The platform of a laboratory shaker travels round a circle of 10 mm radius, and its pull would shake the machine. A part on the driving crank has to pull the other way. Measure from the crank's axis, with z = 0 on the underside of the crank's pulley and the platform's pivot at x = +10 mm.

- Balance the empty platform (2.1 kg) plus 0.4 kg of glassware.
- The pulley is 102 mm across and 8 mm thick, flat underneath, with 4.5 mm holes at (−32, ±24) for M4 × 16 screws put in from above.
- Room: 78 mm from the axis, and down to z = −15 mm.
- A fixed bearing well of 18 mm radius stands round the axis, up to z = −1 mm.
- Speed: up to 200 rpm.
- Indoors at 5 to 40 °C, with an occasional drip of water or buffer.
- 3,000 a year.

The part must give (2.1 + 0.4) × 10 = 25 kg mm on the side away from the pivot. I use a sector of 12 mm mild steel, laser-cut from plate and zinc plated against drips.

It runs from 22 to 75 mm radius, which clears the well by 4 mm and stays 3 mm inside the room. It weighs 0.67 kg with its centre of mass 37.6 mm off the axis, and 0.67 × 37.6 = 25 kg mm. The arc stops at 160°, because metal further round lies almost beside the axis and adds weight but hardly any balance. The thickness leaves 3 mm of the room's depth.

At 200 rpm (20.9 rad/s) it pulls outward with 0.67 × 0.0376 × 20.9² = 11 N, little for two M4 screws. Their threads are tapped in the weight itself, so no nuts hang below it. The screws reach 8 mm into the steel.

The part in CadQuery (millimetres):

```python
"""Counterweight. Here z = 0 is its own underside, 12 mm below the pulley's; its top lies against the pulley."""

import math
import cadquery as cq

WEIGHT_R, WEIGHT_BORE_R, WEIGHT_T, WEIGHT_ARC, WEIGHT_HOLES = 75, 22, 12, 160, [(-32, -24), (-32, 24)]  # 25 kg mm against the platform


def polar(r, angle):
    return r * math.cos(math.radians(angle)), r * math.sin(math.radians(angle))


sector = (
    cq.Workplane("XY")
    .polyline([(0, 0), *[polar(2 * WEIGHT_R, 180 + k * WEIGHT_ARC / 2) for k in (-1, 0, 1)]])
    .close()
    .extrude(WEIGHT_T)
)

weight = (
    cq.Workplane("XY")
    .circle(WEIGHT_R)
    .circle(WEIGHT_BORE_R)
    .extrude(WEIGHT_T)
    .intersect(sector)
    .edges("|Z")
    .fillet(4)
    .faces(">Z")
    .workplane(origin=(0, 0, 0))
    .pushPoints(WEIGHT_HOLES)
    .hole(2 * 2)
)

result = weight
```
